A servo motor drives a robot's base joint through this pinion, which meshes with a wheel of 96 teeth, module 2, on a parallel axis 124 mm away. From the motor's flange, the 32 mm shaft has its shoulder at 41 mm and its end at 94 mm, with an M12 thread in the end and a key 10 mm wide that stands 3 mm proud over 50 mm of length; the wheel's teeth lie between 73 and 93 mm. Peak torque is 28 N m, speed reaches 2,600 rpm, the gears run in grease, the motor goes in with its pinion through a 130 mm opening, and 300 a year are to be made.

Distance and wheel leave 124 - 96 = 28 teeth, 60 mm over the tips, which passes the opening freely. The tooth force is 28 / 0.028 = 1,000 N. I use case-hardened 16MnCr5 with hobbed teeth, and grind only the bore after hardening.

The teeth run from 73 to 95 mm, so they cover the wheel's full width with 2 mm over. A plain hub, 48 mm across, bridges the 32 mm back to the shaft's shoulder. The pinion ends 1 mm beyond the shaft, so a washer under the end screw presses on the pinion and clamps it to the shoulder.

Torque goes through the key at about 12 MPa. The keyway is the weak place in a small gear. Here 5.6 mm of steel, 2.8 modules, remain between its corner and the tooth roots.

The model, in CadQuery:

```python
"""Pinion 1."""

import math
import cadquery as cq

KEYS = {14: (5, 2), 24: (8, 3), 32: (10, 3)}  # DIN 6885 by shaft: width, height over the shaft
SHAFT = 32
SHOULDER = 41
HUB = 48
EDGE = 0.5


def polar(radius, angle):
    return radius * math.cos(math.radians(angle)), radius * math.sin(math.radians(angle))


class Gear:
    """Spur teeth."""

    def __init__(self, module, teeth, z0, z1, backlash=0.1):
        self.module = module
        self.teeth = teeth  # hardened as hobbed, not ground
        self.z0 = z0
        self.z1 = z1
        self.backlash = backlash

    @property
    def tip(self):
        return self.module * (self.teeth + 2)


PINION_1_TEETH = Gear(2, 28, 73, 95)


def flipped(spots):
    """The same spots, seen from the other side."""
    return [(x, -y) for x, y in spots]


def keyway(shaft, z0, z1):
    """A hub's keyway toward +x."""
    width, height = KEYS[shaft]
    return cq.Workplane("XY", origin=(0, 0, z0)).box(
        shaft / 2 + height + 0.3, width, z1 - z0, centered=(False, True, False)
    )


def tooth_gaps(gear):
    """The gaps between involute teeth of 20 degrees, with a tooth on +x."""
    pitch_r, pressure = gear.module * gear.teeth / 2, math.radians(20)
    base_r, root_r, out_r = pitch_r * math.cos(pressure), pitch_r - 1.25 * gear.module, gear.tip / 2 + 0.2

    def involute(r):
        a = math.acos(min(base_r / r, 1))
        return math.tan(a) - a

    def half_gap(r):
        return math.degrees(
            (math.pi * gear.module + 2 * gear.backlash) / (4 * pitch_r) - involute(pitch_r) + involute(r)
        )

    start = max(base_r, root_r)
    radii = [start + (out_r - start) * f for f in (0, 0.15, 0.4, 0.7, 1)]
    flank = [polar(r, half_gap(r)) for r in radii]
    other = flipped(flank)[::-1]
    root = polar(root_r, half_gap(start))

    gap = (
        cq.Workplane("XY", origin=(0, 0, gear.z0 - 0.01))
        .moveTo(*flank[0])
        .spline(flank[1:], includeCurrent=True)
        .lineTo(*other[0])
        .spline(other[1:], includeCurrent=True)
        .lineTo(root[0], -root[1])
        .lineTo(*root)
        .close()
        .extrude(gear.z1 - gear.z0 + 0.02)
        .val()
    )
    return (
        cq.Workplane("XY")
        .polarArray(0, 180 / gear.teeth, 360, gear.teeth)
        .eachpoint(lambda loc: gap.moved(loc))
    )


hub = (
    cq.Workplane("XY", origin=(0, 0, SHOULDER))
    .circle(HUB / 2)
    .extrude(PINION_1_TEETH.z0 - SHOULDER)
    .faces("<Z")
    .chamfer(EDGE)
)
rim = (
    cq.Workplane("XY", origin=(0, 0, PINION_1_TEETH.z0))
    .circle(PINION_1_TEETH.tip / 2)
    .extrude(PINION_1_TEETH.z1 - PINION_1_TEETH.z0)
    .faces("<Z or >Z")
    .chamfer(EDGE)
)
blank = (
    hub.union(rim)
    .faces(">Z")
    .workplane(origin=(0, 0, PINION_1_TEETH.z1))
    .hole(SHAFT)
    .edges(cq.selectors.RadiusNthSelector(0))
    .chamfer(EDGE)
)

result = blank.cut(keyway(SHAFT, SHOULDER, PINION_1_TEETH.z1)).cut(tooth_gaps(PINION_1_TEETH))
```
